The couch's shoulder has a rounded lower edge. You have the left rear length of it, which also ties the left side cover to the casting.

Datum: the shoulder's upright turning axis and the casting's top face. The side wall is 4 mm plastic, 321 in outside radius round the tail, and its lower edge is 51 above the face. It will be bonded to your part.

The outside shape is set by the next lengths: a quarter round of radius 51, from the wall down to 1 above the face at radius 271. One neighbour meets yours 47 ahead of the axis, the other on the centre line at the rear. The casting has an M5 thread 170 behind the axis and 90 to the left. Indoors, wiped with disinfectant, sometimes leaned on. Four a year.

It is a curved shell with a joint flange and a mounting foot, wanted four times a year. Sintered PA12 makes all of that in one piece without a tool, and it takes paint.

The section follows the given quarter round with a wall about 3 mm thick. At the top a 3 mm lip rises 12 mm behind the side wall, which gives the adhesive a lap and sets the wall's position. The outside stands 1 mm proud of the wall, so small errors in the wall's bend don't show as a step the wrong way. The inner edge turns up and then 14 mm inward.

In plan it sweeps a quarter turn round the tail and runs 47 straight to meet its neighbour.

The foot is a bar 24 wide and 17 high, from the shell in to the M5 thread. It lies flat on the casting, so the screw clamps solid material and not the thin shell.

CAD program (OpenSCAD, mm):

```openscad
// Lower band left.
//
// The origin is on the shoulder's turning axis, 213 above the casting's top face; x points ahead, y to the left and z up.

$fn = 96;
eps = 0.01;

j4_out = 200;
j4_height = 595;
clearance_5 = 5.5;
shoulder_half = 321;
shoulder_wall = 4;
band_inner = 162;
band_outer = 212;
band_round = 51;
band_edge = shoulder_half + 1 - band_round;
print_wall = 3;
ledge = 197;
nose_leg = 153;  // the front neighbour ends so far behind an axis that lies j4_out ahead of the turning axis
yoke_base_top = 382;

band_foot = [-170, 90, yoke_base_top + 17];

// Points of the short arc from a to b; a positive radius runs clockwise, a negative one counterclockwise.
function radius_arc(a, b, r) =
    let (
        d = b - a,
        n = ceil($fn / 4),
        centre = (a + b) / 2 - sign(r) * sqrt(r * r / (d * d) - 1 / 4) * [-d.y, d.x],
        start = atan2(a.y - centre.y, a.x - centre.x),
        sweep = -sign(r) * 2 * asin(norm(d) / 2 / abs(r))
    )
    [for (i = [0:n]) centre + abs(r) * [cos(start + sweep * i / n), sin(start + sweep * i / n)]];

// A quarter round from the side wall, with a lip behind the wall and a ledge that points inward.
// It is drawn for an upper edge, and turned over for this lower one.
module band_section() {
    side = shoulder_half + 1;
    wall_in = shoulder_half - shoulder_wall;
    centre_z = band_outer - band_round;
    inner_r = band_round - print_wall;
    shelf = band_inner + 6;
    top = [band_edge + print_wall, centre_z + sqrt(pow(inner_r, 2) - pow(print_wall, 2))];
    low = [band_edge + sqrt(pow(inner_r, 2) - pow(shelf - centre_z, 2)), shelf];

    mirror([0, 1])
        polygon(concat(
            radius_arc([side, band_inner], [band_edge, band_outer], -band_round),
            [
                [band_edge, ledge],
                [band_edge - 14, ledge],
                [band_edge - 14, ledge - print_wall],
                [top.x, ledge - print_wall]
            ],
            radius_arc(top, low, inner_r),
            [
                [wall_in - print_wall, shelf],
                [wall_in - print_wall, band_inner - 12],
                [wall_in, band_inner - 12],
                [wall_in, band_inner]
            ]
        ));
}

module lower_band_left() {
    x = band_foot.x;
    y = band_foot.y;
    z = band_foot.z;
    foot_in = norm([x, y]) - 8;
    foot_height = z - yoke_base_top;

    difference() {
        union() {
            rotate([0, 0, 90])
                rotate_extrude(angle = 89.95, $fn = 360)
                    band_section();

            rotate([90, 0, 90])
                linear_extrude(j4_out - nose_leg)
                    band_section();

            // foot on the casting
            rotate([0, 0, atan2(y, x)])
                translate([foot_in, -12, yoke_base_top - j4_height])
                    cube([band_edge + 1 - foot_in, 24, foot_height]);
        }

        translate([x, y, yoke_base_top - j4_height - eps])
            cylinder(d = clearance_5, h = foot_height + 2 * eps);
    }
}

lower_band_left();
```
